A stirring wheel turns in each powder hopper, hung from the finger guard above it. Two of these pieces, one at each end of the wheel's hub, carry it and serve as its axle.

Take the wheel's centre as datum, with y along the axle. The hub ends at y ±20; its bore is 2.5 mm in the middle and opens to 2.9 mm at the ends. Pins on the wheel sweep out to y ±16. The guard's underside is 91.5 mm above, with a bar 4 mm wide along y straight over the axle. The hopper's walls are at y ±24.8 beside the axle.

Up to 12 N of salt can rest on the wheel. For washing, staff must free the wheel by hand once guard and wheel are out of the hopper. Salt and hot water all day. 6,000 a year.

The gap between hub and wall is under 5 mm, which suits a single wire: 2.5 mm hard-drawn 316, bent twice to a C. The lower end is the axle and reaches 6.7 mm into the hub. The leg rises at y 23.3, clear of the pins and 0.3 mm from the wall. The upper arm runs 20 mm back under the guard's bar, for welding.

Half of the salt's weight, 6 N, acts at the axle's tip, where the bore is narrowest, 10 mm from the leg: 60 N mm, or 39 MPa in the wire.

Inside the hopper the walls keep the legs from spreading, so the wheel cannot drop. Outside, each leg opens by about 3.4 mm and the wheel comes free. Over a 90 mm leg that is about 300 MPa, which hard-drawn wire takes without setting. Welding softens the wire to some 200 MPa, so the weld must keep to the last 5 mm of the upper arm, well away from the bend. Both bends have the same radius, so one tool makes them.

The wire is 316 because 304 pits in wet salt, which 316 resists much better. The weld is pickled, since its heat tint would pit first. The guard carries the wheel through these welds and meets the same salt, so its designer is asked for 316 too.

The model, in build123d:

```python
"""Agitator hanger. Two are welded under the guard. Their ends are the agitator's axle; out of the hopper they spring apart and let it go.

The origin is the wheel's centre, but here x runs along the axle and y up to the guard."""

from build123d import *

HEAVY = 2
GUARD_Z = 132
WHEEL_Z = 39.5
WIRE, WIRE_R, HANGER_Y, HANGER_AXLE, HANGER_ARM = 2.5, 3.75, 23.3, 10, 20  # hard-drawn 316 wire, against the salt


def hanger_route():
    top = GUARD_Z - (HEAVY + WIRE) / 2 - WHEEL_Z
    return [(HANGER_Y - HANGER_AXLE, 0), (HANGER_Y, 0), (HANGER_Y, top), (HANGER_Y - HANGER_ARM, top)]


route = hanger_route()
r = WIRE_R

with BuildPart() as wire:
    with BuildLine() as line:
        FilletPolyline(*route, radius=r)
    with BuildSketch(Plane(route[0], z_dir=Vector(route[1]) - Vector(route[0]))):
        Circle(WIRE / 2)
    sweep(path=line.wire())

result = wire.part
```
